Two pivots in a pair of locking pliers use the same fastener, so 600,000 are needed a year. Each joins a 4.8 mm thick hardened jaw between two 1.8 mm sheet-steel cheeks that measure 8.6 mm over their outsides; all the holes are 4 mm. The jaw must keep turning freely for the life of the tool. The worst squeeze puts about 7,800 N across the joint, shared by the two planes where jaw and cheeks meet. The parts around it are already plated when it goes in, and the tool sees damp and light oil.

Double shear on a 3.88 mm shank gives 7,800 / (2 × 11.8), about 330 MPa. Soft heading wire yields in shear at about 230, so the shank has to be hard, while the tail must stay soft enough to form the second head. I cold head the rivet from 23MnB4 and harden only the shank by induction, 0.6 mm deep to 44 HRC. The hard zone covers both shear planes and ends short of the tail.

The shank has 0.12 mm of play in its holes. The heads are set to a stop at 8.6 mm, so they don't squeeze the cheeks onto the jaw and the pivot stays free. Both are low domes, 5.4 mm across and 1.4 mm high with a 0.6 mm rim. The rivet is nickel plated before setting, and the plating may craze on the formed tail.

CAD program (CadQuery, mm):

```python
"""Jaw rivet."""

import math
import cadquery as cq

SHEET = 1.8  # each cheek
SHANK = 3.88
RIVET_HEAD, RIVET_RIM, RIVET_HIGH = 5.4, 0.6, 1.4  # set to a stop, so that the pivots turn
PLATE = 4.8
CHEEK = PLATE / 2 + 0.1 + SHEET
half = CHEEK

# the domed head is part of a sphere centred on the axis
rise = RIVET_HIGH - RIVET_RIM
dome = ((RIVET_HEAD / 2) ** 2 + rise**2) / (2 * rise)
mid_x = RIVET_HEAD / 4
mid_z = half + RIVET_HIGH - dome + math.sqrt(dome**2 - mid_x**2)

pin = (
    cq.Workplane("XZ")
    .moveTo(0, 0)
    .lineTo(SHANK / 2, 0)
    .lineTo(SHANK / 2, half)
    .lineTo(RIVET_HEAD / 2, half)
    .lineTo(RIVET_HEAD / 2, half + RIVET_RIM)
    .threePointArc((mid_x, mid_z), (0, half + RIVET_HIGH))
    .close()
    .revolve(360, (0, 0), (0, 1))
    .mirror("XY", union=True)
)

result = pin
```
